The whole machine, 74 kg, is craned onto roofs by one M12 lifting eye (DIN 580, shank 20.5, collar 30 across). Your block joins that eye to the boom. Allow 1.5 kN for a jerk on the hook.

The boom is two plates, 2.5 thick and 56 apart inside. Take their top edge as height zero and the eye's axis as x zero. Each plate has 6.6 holes at x ±25, 13 and 40 below the edge, and a 5.5 hole at x 0, 20 below, for a cover's M5 screw. The eye's collar must sit 19 above the edge. Lines pass below the block, so stay within 55 of the edge. Outdoors, wet. We need 25 a year.

I treat this as a lifting part: one solid piece of 6061, milled, with no weld between eye and boom.

The block is 66 x 56 x 50 and fills the gap between the plates, so the screws clamp them flat against it. Eight M6 screws share 1.5 kN, under 190 N each. Their threads are 14 deep, and each flank has one M5 for the cover.

A round boss, 44 across and 19 high, brings the eye's seat to its height and supports the whole collar. The M12 thread is 24 deep, longer than the shank, so the collar seats before the thread ends. The shank fills at most 20.5 of it, 1.7 diameters and not the two that aluminium wants for a bolt's full strength, but 1.5 kN shears these threads with under 10 MPa, where 6061-T6 bears about 200. Its drill stops 7 mm above the M5 holes. The block is tumbled and anodised, with the threads masked.

The part in OpenSCAD (millimetres):

```openscad
// Eye block.

$fn = 96;

PITCH = [[3, 0.5], [4, 0.7], [5, 0.8], [6, 1.0], [8, 1.25], [10, 1.5], [12, 1.75]];
BOOM_GAP = 56;
BOOM_HEAD = [30, 125];
HEAD_BLOCK_L = 66;
HEAD_BLOCK_H = 50;
HEAD_SCREW_X = 25;
HEAD_SCREW_Y = [85, 112];
EYE_BOSS_D = 44;
EYE_BOSS_H = 19;
DIAMOND_SCREW = 105;
BOOM_SPACER_THREAD = [5, 12];
EYE_THREAD = [12, 24];
PLATE_THREAD = [6, 14];
CORNER_R = 2;
eps = 0.01;

// A hole from the origin down along -z.
module bore(d, depth) {
    translate([0, 0, -depth])
        cylinder(d = d, h = depth + eps);
}

// A blind thread, and its core hole three pitches deeper.
module tapped(thread) {
    size = thread[0];
    depth = thread[1];
    pitch = lookup(size, PITCH);
    bore(size, depth);
    bore(size - pitch, depth + 3 * pitch);
}

HEAD_SCREWS = [for (y = HEAD_SCREW_Y, x = [HEAD_SCREW_X, -HEAD_SCREW_X]) [x, y]];

module boom_thread(thread, point) {
    translate([point[0], BOOM_GAP / 2, HEAD_BLOCK_H - BOOM_HEAD[1] + point[1]])
        rotate([-90, 0, 0])
            tapped(thread);
}

// Threads for the boom plates in a block that stands on Z = 0, its far end at the boom's edge.
module boom_block_threads() {
    for (side = [0, 180])
        rotate([0, 0, side]) {
            for (point = HEAD_SCREWS)
                boom_thread(PLATE_THREAD, point);
            boom_thread(BOOM_SPACER_THREAD, [0, DIAMOND_SCREW]);
        }
}

difference() {
    union() {
        linear_extrude(HEAD_BLOCK_H)
            offset(r = CORNER_R)
                square([HEAD_BLOCK_L - 2 * CORNER_R, BOOM_GAP - 2 * CORNER_R], center = true);
        translate([0, 0, HEAD_BLOCK_H - eps])
            cylinder(d = EYE_BOSS_D, h = EYE_BOSS_H + eps);
    }
    translate([0, 0, HEAD_BLOCK_H + EYE_BOSS_H])
        tapped(EYE_THREAD);
    boom_block_threads();
}
```
